A window robot's fan needs the lower half of its casing, which gathers the damp air and leads it out past the electronics. From the fan's axis and the upper face of the suction floor, in mm: a 3 thick foam ring, 42 to 54 across, lies on the floor; the impeller is 61.8 across from 5 to 14 high, with a 22.5 neck reaching down to 3, and turns anticlockwise seen from above at 24,000 rpm. A lid with a 1.2 deep tongue closes the casing at 17 and also roofs the duct. Bosses for 2.9 screws end 15 high at (38, -15), (30, 28), (-30, 30), (-31, -30) and (69, -39.2). The air must leave downwards through a 13.8 x 12.1 hole in a deck whose top is 7 high, centred at (95.5, -50). The pressure is 3 kPa, and 50,000 are needed a year.

Air leaves the impeller all round and must reach one hole 108 mm away. The wall's radius grows from 32 to 34.5 and 37 mm over the turn, then opens into a 12.5 mm outlet. The outlet's floor climbs 5.2 mm to clear the deck. From there a duct slants across, 11.4 mm wide, then runs on over the deck, 10.4 mm wide, and ends over the hole. A short spigot enters the deck, so drips go outside.

The underside sits 2 mm above the floor and squeezes the foam ring by 1 mm. The 24 mm inlet leaves the impeller's neck 0.75 mm all round, so nothing touches. The price is a gap of 55 mm², through which about 2 litres of air a second slip back at 3 kPa.

Loads are small, since 3 kPa hardly strains a 1.8 mm wall, so ABS will do. Everything opens upwards, which lets one core form scroll and duct in an injection mould without slides. A step 1.3 mm deep round the rim takes the lid's tongue, and five ears carry the screws.

CAD program (FreeCAD, mm):

```python
"""Volute. The fan's axis is at x = y = 0, and the upper face of the suction floor lies at z = 5."""

import math
import FreeCAD as App
import Part
from FreeCAD import Vector

WALL = 2
CLEAR = 3.2
BOSS = 6.6
RIM_Z = 12
DECK_Z = 10
LAP_H = 1.2
BOWL_Z, BOWL_TOP, BOWL_WALL, BOWL_LAP, INLET_D = 7, 22, 1.8, 0.75, 24
SCROLL, OUTLET_X, OUTLET_W = (32, 34.5, 37), 27, 12.5  # the scroll's radius at every half turn
DUCT_BENDS, DUCT_SLANT, DUCT_Y, DUCT_W, DUCT_END, VENT_L = (37.5, 40.5), 41, -50, 10.4, 101.6, 11.5
DUCT_Z = RIM_Z + 0.2
VENT = (DUCT_END - VENT_L - 0.3, DUCT_END - 0.3, DUCT_Y - DUCT_W / 2 + 0.3, DUCT_Y + DUCT_W / 2 - 0.3)
BLOWER_EARS, DUCT_EAR = [(38, -15), (30, 28), (-30, 30), (-31, -30)], (69, -39.2)
BLOWER_SPOTS = [*BLOWER_EARS, DUCT_EAR]


def rectangle(x0, x1, y0, y1, z, grow=0):
    x0, x1, y0, y1 = x0 - grow, x1 + grow, y0 - grow, y1 + grow
    return Part.makePolygon([Vector(x0, y0, z), Vector(x1, y0, z), Vector(x1, y1, z), Vector(x0, y1, z), Vector(x0, y0, z)])


def pad(x0, x1, y0, y1, z0, z1, draft, grow=0):
    lean = abs(z1 - z0) * math.tan(math.radians(draft))
    return Part.makeLoft([rectangle(x0, x1, y0, y1, z0, grow), rectangle(x0, x1, y0, y1, z1, grow - lean)], True, True)


def slot(centre, tip, width, z):
    centre, tip = Vector(*centre, z), Vector(*tip, z)
    tail = centre * 2 - tip
    along = (tip - centre).normalize() * (width / 2)
    side = Vector(-along.y, along.x, 0)
    return Part.Wire([
        Part.LineSegment(tail - side, tip - side).toShape(),
        Part.Arc(tip - side, tip + along, tip + side).toShape(),
        Part.LineSegment(tip + side, tail + side).toShape(),
        Part.Arc(tail + side, tail - along, tail - side).toShape(),
    ])


def scroll(grow, z):
    """Plan of the air's way, from the scroll along the duct."""
    first, middle, last = (r + grow for r in SCROLL)
    throat, slant = OUTLET_W - SCROLL[2] + grow, math.radians(DUCT_SLANT)
    radius, centre = (first + middle) / 2, (middle - first) / 2
    tongue = (math.sqrt(radius ** 2 - (throat - centre) ** 2), throat)

    def duct_side(side, bend, y0):
        x, y1 = bend + side * grow * math.tan(slant / 2), DUCT_Y + side * (DUCT_W / 2 + grow)
        return [(x, y0), (x + (y0 - y1) / math.tan(slant), y1), (DUCT_END + grow, y1)]

    duct = [(0, -last), *duct_side(-1, DUCT_BENDS[0], -last), *duct_side(1, DUCT_BENDS[1], throat)[::-1], tongue]
    return Part.Wire([
        Part.Arc(Vector(*tongue, z), Vector(radius, centre, z), Vector(0, middle, z)).toShape(),
        Part.Arc(Vector(0, middle, z), Vector(-(middle + last) / 2, (middle - last) / 2, z), Vector(0, -last, z)).toShape(),
        *Part.makePolygon([Vector(x, y, z) for x, y in duct]).Edges,
    ])


def scroll_body(grow, z0, z1, ramp):
    """The air's way between two heights, over the ramp on which the duct climbs from the scroll."""
    lean, end = abs(z1 - z0) * math.tan(math.radians(1)), DUCT_END + 5
    y = -(SCROLL[2] - OUTLET_W - BOWL_WALL - 0.5)
    side = [(OUTLET_X, 0), (OUTLET_X, ramp[0]), (DUCT_BENDS[0], ramp[1]), (end, ramp[1]), (end, 0), (OUTLET_X, 0)]
    below = Part.Face(Part.makePolygon([Vector(x, y, z) for x, z in side])).extrude(Vector(0, -SCROLL[2], 0))
    body = Part.makeLoft([scroll(grow, z0), scroll(grow - lean, z1)], True, True)
    return body.cut(below)


def bowl_body(grow):
    return scroll_body(grow, BOWL_TOP, BOWL_Z + BOWL_WALL - grow, (BOWL_Z + BOWL_WALL - grow, DUCT_Z + BOWL_WALL - grow))


def blower_ears(z0, z1):
    x, y = DUCT_EAR
    ears = []
    for centre, tip in (*[((0.9 * a, 0.9 * b), (a, b)) for a, b in BLOWER_EARS], ((x, y - 1.4), DUCT_EAR)):
        ear = Part.Face(slot(centre, tip, BOSS + 0.4, z0)).extrude(Vector(0, 0, z1 - z0))
        ears.append(ear)
    return ears


bowl = bowl_body(BOWL_WALL)
for ear in blower_ears(BOWL_TOP, BOWL_TOP - WALL):
    bowl = bowl.fuse(ear)
bowl = bowl.fuse(pad(*VENT, DUCT_Z, DECK_Z + 0.3, 3, grow=1))  # spigot in the deck
bowl = bowl.removeSplitter()

for x, y in BLOWER_SPOTS:
    bowl = bowl.cut(Part.makeCylinder(CLEAR / 2, WALL, Vector(x, y, BOWL_TOP - WALL)))
bowl = bowl.cut(bowl_body(0))
bowl = bowl.cut(Part.Face(scroll(BOWL_LAP + 0.1, BOWL_TOP)).extrude(Vector(0, 0, -LAP_H - 0.1)))
bowl = bowl.cut(pad(*VENT, DUCT_Z + BOWL_WALL, DECK_Z, 1))
bowl = bowl.cut(Part.makeCylinder(INLET_D / 2, BOWL_WALL, Vector(0, 0, BOWL_Z)))

result = bowl.removeSplitter()
Part.show(result)
```
